Design the rod that makes the right front wheel follow the left one. Datum: the rod's middle, on its axis. At 167.5 mm to each side it meets an upright pivot on a steering arm. There a 10.2 mm thick eye, Ø15, turns on a pair of steel sleeves, together 12.44 long with Ø13 flanges. An M6 × 30 bolt with a 6 mm high lock nut clamps the joint from below at 5.8 kN. The arms swing up to 25° each way against the rod and are 12.4 wide.

A hand grip sits on top at the middle, held by an M3 × 16 socket screw from below. It must not turn. A person may lean on it with 250 N. A stalled drive pushes or pulls along the rod with 480 N. The vehicle runs on dusty indoor floors; we build twenty a year.

Leaning on the grip loads the rod far more than steering does. Taken as resting on its ends, it sees 250 N × 335 / 4 = 21 N m in the middle, exactly where the grip's screw hole weakens it. A Ø16 section with that hole keeps about 200 mm³, so the stress is 105 MPa. 6061-T6 takes that, and the part can be milled from flat bar in two set-ups.

Both sides are flat, 13.4 mm apart, from end to end. That one width covers the Ø13 sleeve flanges at the forks and gives the grip two flats that stop it turning.

The forks are 23 mm high with a 12.5 mm gap, so the sleeves go in with 0.06 mm of play and the bolt draws the 5.25 mm cheeks onto them. With the nut the stack is 29 mm, right for a 30 mm bolt. The M3 head sinks into a Ø6 bore.

CAD program (FreeCAD, mm):

```python
"""Tie rod."""

import math

import FreeCAD as App
import Part
from FreeCAD import Vector

TIE_SPAN = 335
LEAD = 0.4  # lead-in chamfer
FORK_LEAD_L, FORK_LEAD_R = 8, 5.5  # a fork's lead-in runs round its nose, so far back from the pin, and out on this radius
CLEAR = {3: 3.4, 5: 5.5}
CLEVIS_H, CLEVIS_GAP = 23, 12.5
PIVOT_HOLE, PIVOT_LEAD = 6.1, 0.3
TIE_D, TIE_W = 16, 13.4
TIE_FORK_L, TIE_THROAT = 24, 20  # from the pin
TIE_BLEND = 2  # where the rod meets its forks
KNOB_SCREW_SEAT = 2
KNOB_SCREW_BORE = 6
X, Y, Z = Vector(1, 0, 0), Vector(0, 1, 0), Vector(0, 0, 1)


def pivot_holes(*xs):
    """Through both cheeks of a fork, from below."""
    r = PIVOT_HOLE / 2
    holes = []
    for x in xs:
        holes.append(Part.makeCylinder(r, 2 * CLEVIS_H, Vector(x, 0, -CLEVIS_H)))
        holes.append(Part.makeCone(r + PIVOT_LEAD, r, PIVOT_LEAD, Vector(x, 0, -CLEVIS_H / 2)))
    return holes


def fork_lead_in(width, gap, lead=LEAD):
    """What the lead-in takes off the inner edges of both cheeks. The pin is the origin, and the fork opens toward -X."""
    half, z, out = width / 2, gap / 2, FORK_LEAD_R - lead
    section = Part.Face(Part.makePolygon([
        Vector(0, half - 2 * lead, z - lead),
        Vector(0, half + lead, z - lead),
        Vector(0, half + lead, z + 2 * lead),
        Vector(0, half - 2 * lead, z - lead),
    ]))
    nose = section.revolve(Vector(0, 0, 0), Z, 180)
    side = section.extrude(Vector(FORK_LEAD_L, 0, 0))
    run_out = section.translated(Vector(FORK_LEAD_L, 0, 0)).revolve(Vector(FORK_LEAD_L, half + out, 0), Z, 90)
    cut = nose.multiFuse([side, run_out, side.mirror(Vector(0, 0, 0), Y), run_out.mirror(Vector(0, 0, 0), Y)])
    return [cut, cut.mirror(Vector(0, 0, 0), Z)]


def tie_rod_outline():
    x, r = TIE_SPAN / 2, TIE_W / 2
    return Part.Face(Part.Wire([
        Part.LineSegment(Vector(-x, -r, 0), Vector(x, -r, 0)).toShape(),
        Part.Arc(Vector(x, -r, 0), Vector(x + r, 0, 0), Vector(x, r, 0)).toShape(),
        Part.LineSegment(Vector(x, r, 0), Vector(-x, r, 0)).toShape(),
        Part.Arc(Vector(-x, r, 0), Vector(-x - r, 0, 0), Vector(-x, -r, 0)).toShape(),
    ]))


shoulder, end = TIE_SPAN / 2 - TIE_FORK_L, TIE_SPAN / 2 + TIE_W
lead_in = fork_lead_in(TIE_W, CLEVIS_GAP)

r = TIE_D / 2
blend_x = shoulder - TIE_BLEND
blend_y = r + TIE_BLEND
mid_x = blend_x + TIE_BLEND * math.sqrt(0.5)
mid_y = blend_y - TIE_BLEND * math.sqrt(0.5)
profile = Part.Wire(
    [
        Part.LineSegment(Vector(-blend_x, r, 0), Vector(blend_x, r, 0)).toShape(),
        Part.Arc(Vector(blend_x, r, 0), Vector(mid_x, mid_y, 0), Vector(shoulder, blend_y, 0)).toShape(),
    ]
    + Part.makePolygon([
        Vector(shoulder, blend_y, 0),
        Vector(shoulder, CLEVIS_H, 0),
        Vector(end, CLEVIS_H, 0),
        Vector(end, 0, 0),
        Vector(-end, 0, 0),
        Vector(-end, CLEVIS_H, 0),
        Vector(-shoulder, CLEVIS_H, 0),
        Vector(-shoulder, blend_y, 0),
    ]).Edges
    + [Part.Arc(Vector(-shoulder, blend_y, 0), Vector(-mid_x, mid_y, 0), Vector(-blend_x, r, 0)).toShape()]
)
rod = Part.Face(profile).revolve(Vector(0, 0, 0), X, 360)

outline = tie_rod_outline().translated(Vector(0, 0, -CLEVIS_H / 2))
rod = rod.common(outline.extrude(Vector(0, 0, CLEVIS_H)))

for x in (-TIE_SPAN / 2, TIE_SPAN / 2):
    rod = rod.cut(Part.makeBox(2 * TIE_THROAT, 2 * TIE_W, CLEVIS_GAP,
                               Vector(x - TIE_THROAT, -TIE_W, -CLEVIS_GAP / 2)))

for cheek in lead_in:
    left = cheek.translated(Vector(-TIE_SPAN / 2, 0, 0))
    rod = rod.cut(left)
    rod = rod.cut(left.rotated(Vector(0, 0, 0), Z, 180))

for hole in pivot_holes(-TIE_SPAN / 2, TIE_SPAN / 2):
    rod = rod.cut(hole)

rod = rod.cut(Part.makeCylinder(KNOB_SCREW_BORE / 2, TIE_D - KNOB_SCREW_SEAT, Vector(0, 0, -TIE_D)))
rod = rod.cut(Part.makeCylinder(CLEAR[3] / 2, 2 * TIE_D, Vector(0, 0, -TIE_D)))

result = rod.removeSplitter()
Part.show(result)
```
